- Transfers the holding torque from a brake's friction disc to the motor shaft: 0.53 N m.
- Datum: shoulder on the shaft, distances toward the tail.
- Shaft: 11.98 mm, with a key 3 mm wide from 1.5 to 9.5 mm and its top 7.2 mm from the axis.
- A bearing's inner ring stands at 13 mm and must keep the hub from wandering off.
- Friction disc: between 2.7 and 4.9 mm, driven by a 16.1 mm square hole with 3.5 mm corner radii. It slides by 0.2 mm. The hub enters it from the shoulder's side of the disc, tail end first and unseen.
- Fixed rings round the hub have a 21 mm bore.
- Dry, up to 100 °C, 20,000 a year.

A constant square with a bore and keyway is a natural pressed shape, so the hub is sintered steel and only its bore is reamed, to 12 H7.

The square is 16 mm, 0.1 mm under the disc's hole. Its corners have 3.5 mm radii and measure 19.7 mm across, which clears the fixed rings by 0.6 mm. With sharp corners it would measure 22.6 mm and strike them.

The keyway points at a corner. It reaches 7.4 mm from the axis and leaves 2.5 mm of metal at its middle and 1.8 mm at its corners; toward a flat it would leave 0.6 mm. It is 3.05 mm wide, with 0.3 mm radii at its corners.

The hub is 12.7 mm long. It rests on the shoulder and ends 0.3 mm from the bearing, so it stays captive without a ring of its own. The tail end has a 0.8 mm chamfer that finds the disc's square. A 0.3 mm lead-in at the other end of the bore helps it on to the shaft.

CAD program (OpenSCAD, mm):

```openscad
// Brake hub. Its tail end lies on z = 0, and the shaft's shoulder at z = 12.7.

$fn = 96;

LEAD_IN = 0.3;
KEY_W = 3;
KEY_RISE = 1.4;
SQUARE = 16;
SQUARE_R = 3.5;
BRAKE_HUB_L = 12.7;
HUB_NOSE = 0.8;
KEYWAY_R = 0.3;
HUB_BORE = 12;

eps = 0.01;

// A seat under z = 0, with its lead-in.
module bored(d, depth, lead_in = LEAD_IN) {
    rotate_extrude()
        polygon([
            [0, eps],
            [d / 2 + lead_in + eps, eps],
            [d / 2, -lead_in],
            [d / 2, -depth],
            [0, -depth]
        ]);
}

module brake_hub_blank() {
    corner = SQUARE / 2 - SQUARE_R;
    rotate([0, 0, 45])
        hull()
            for (x = [-corner, corner], y = [-corner, corner])
                translate([x, y, 0]) {
                    cylinder(r1 = SQUARE_R - HUB_NOSE, r2 = SQUARE_R, h = HUB_NOSE);
                    translate([0, 0, HUB_NOSE])
                        cylinder(r = SQUARE_R, h = BRAKE_HUB_L - HUB_NOSE);
                }
}

module keyway() {
    width = KEY_W + 0.05;
    translate([0, 0, -eps])
        linear_extrude(BRAKE_HUB_L + 2 * eps)
            offset(r = KEYWAY_R)
                offset(delta = -KEYWAY_R)
                    translate([0, -width / 2])
                        square([HUB_BORE / 2 + KEY_RISE, width]);
}

difference() {
    brake_hub_blank();
    translate([0, 0, BRAKE_HUB_L])
        bored(HUB_BORE, BRAKE_HUB_L + eps);
    keyway();
}
```
